A toy robot's drive module needs a cover over its three AA cells, 50,000 a year, that opens only with a screwdriver, keeps its screw, and holds the cells (23.5 g each) in a fall from 850 mm. Measured from the output axis in the module's middle (x left, y back, z up), the flat back lies at y = 32.4 and the cells come up to y = 32.2. The 2 mm back wall has two slots, x −27.8 to −24.1 and 5.7 mm high, centred at z = −12 and −43.5. An M2.5 insert sits at x = 26.2, z = −26, its face at y = 30, in a recess that lets a loosened screw tip move 2.1 mm toward +x. The screw is 8 mm long with 3 mm of thread at its tip, a 1.8 mm neck and a head 5 mm wide and 2.1 mm high. The cover stays within x ±32.5 and z −58.5 to 1.5, also while it comes off.

The recess allows a sideways move, so the door hooks in at one edge and takes a single screw at the other. It is moulded in ABS, 1.5 mm thick and 62 by 59 mm, which leaves room to slide 2.1 mm within the module's width.

Two hooks pass through the slots, and their toes reach 1.8 mm behind the wall. Each toe has a window above it in the door, through which mould steel forms it, so no slide is needed.

The screw's neck runs in a 2.1 mm eye that the 2.5 mm thread can't pass without being driven. When loosened, the thread draws back into a pocket 3 mm wide under the eye and clears the insert by 0.5 mm, so the door can slide. The eye is 1.5 mm thick and its seat lies at y = 35, which puts all 3 mm of thread into the insert. A raised boss surrounds the head to its full height. Three low bars give the thumb a grip.

The model, in build123d:

```python
"""Battery door. Slides 2 mm toward +x to free its two hooks. Its screw's neck runs in an eye smaller than the thread, which draws back into the pocket under the eye."""

from math import radians, tan
from build123d import *

DRAFT = 1
CASE_X = 32.4
CASE_BOTTOM = -58.4
CASE_R = 2
CASE_BACK = 32.4
CASE_STEP = 1.4
CASE_WALL = 2
CASE_DRAFT = 0.6
DOOR_T, DOOR_SCREW, DOOR_HOOKS, HOOK_X, HOOK_W, HOOK_TOE = 1.5, (26.2, -26), (-12, -43.5), -27.7, 5.4, 1.9
CAPTIVE_D = 2.5
CAPTIVE_L = 8
CAPTIVE_THREAD = 3
CAPTIVE_HEAD = (5, 2.1)
INSERT_SUNK = 2.4
DOOR_EYE = 2.1
DOOR_EYE_T = 1.5
INSERT_Y = CASE_BACK - INSERT_SUNK
DOOR_SEAT = INSERT_Y + CAPTIVE_L - CAPTIVE_THREAD


def slab(x, y, z):
    """A block between two values on each axis."""
    return Solid.make_box(*(abs(b - a) for a, b in (x, y, z)), Plane((min(x), min(y), min(z))))


def prism(x, z, y0, y1, angle, r=0.0):
    """A rectangle in x and z at y0, drawn to y1; it shrinks by the angle, or grows if that is negative."""
    with BuildPart() as block:
        with BuildSketch(Plane(((x[0] + x[1]) / 2, y0, (z[0] + z[1]) / 2), x_dir=(1, 0, 0), z_dir=(0, y1 - y0, 0))):
            size = abs(x[1] - x[0]), abs(z[1] - z[0])
            RectangleRounded(*size, r) if r else Rectangle(*size)
        extrude(amount=abs(y1 - y0), taper=angle)
    return block.part


def post(x, z, d, y0, y1):
    """A boss or core pin along y that is d across at y0 and grows toward y1."""
    length = abs(y1 - y0)
    return Solid.make_cone(d / 2, d / 2 + length * tan(radians(CASE_DRAFT)), length, Plane((x, y0, z), z_dir=(0, y1 - y0, 0)))


def about(middle, size):
    return middle - size / 2, middle + size / 2


def door_window(z):
    """Lets the steel through that forms a hook's toe."""
    return slab((HOOK_X - HOOK_TOE, HOOK_X), (CASE_BACK - CASE_WALL - 0.6, CASE_BACK + DOOR_T), about(z, HOOK_W)) - slab((HOOK_X - HOOK_TOE, HOOK_X), (0, CASE_BACK - 1), about(z, HOOK_W))


under, outer = CASE_BACK - CASE_WALL - 0.1, CASE_BACK + DOOR_T
eye, well, rim = DOOR_SEAT - DOOR_EYE_T, CAPTIVE_HEAD[0] + 0.4, DOOR_SEAT + CAPTIVE_HEAD[1]
with BuildPart() as door:
    add(prism((0.35 - CASE_X, CASE_X - HOOK_TOE - 0.4), (CASE_BOTTOM + 0.35, CASE_STEP - 0.15), CASE_BACK, outer, DRAFT, CASE_R))
    fillet(door.faces().sort_by(Axis.Y)[-1].edges(), 0.6)
    add(post(*DOOR_SCREW, well + 2, rim, outer - 0.7))
    add([post(*DOOR_SCREW, well, DOOR_SEAT, rim), post(*DOOR_SCREW, DOOR_EYE, eye, DOOR_SEAT), post(*DOOR_SCREW, CAPTIVE_D + 0.5, eye, CASE_BACK)], mode=Mode.SUBTRACT)
    for z in DOOR_HOOKS:
        add(slab((HOOK_X, HOOK_X + 1.3), (under, CASE_BACK), about(z, HOOK_W)))
        with BuildSketch(Plane.XY.offset(z)):
            Polygon((HOOK_X + 1.3, under), (HOOK_X - HOOK_TOE + 0.5, under), (HOOK_X - HOOK_TOE, under - 0.4), (HOOK_X - HOOK_TOE, under - 1.3), (HOOK_X + 1.3, under - 1.3), align=None)
        extrude(amount=HOOK_W / 2, both=True)
        add(door_window(z), mode=Mode.SUBTRACT)
    add([slab(about(x, 1.2), (outer, outer + 0.6), (-36, -20)) for x in (-3, 0, 3)])

result = door.part
```
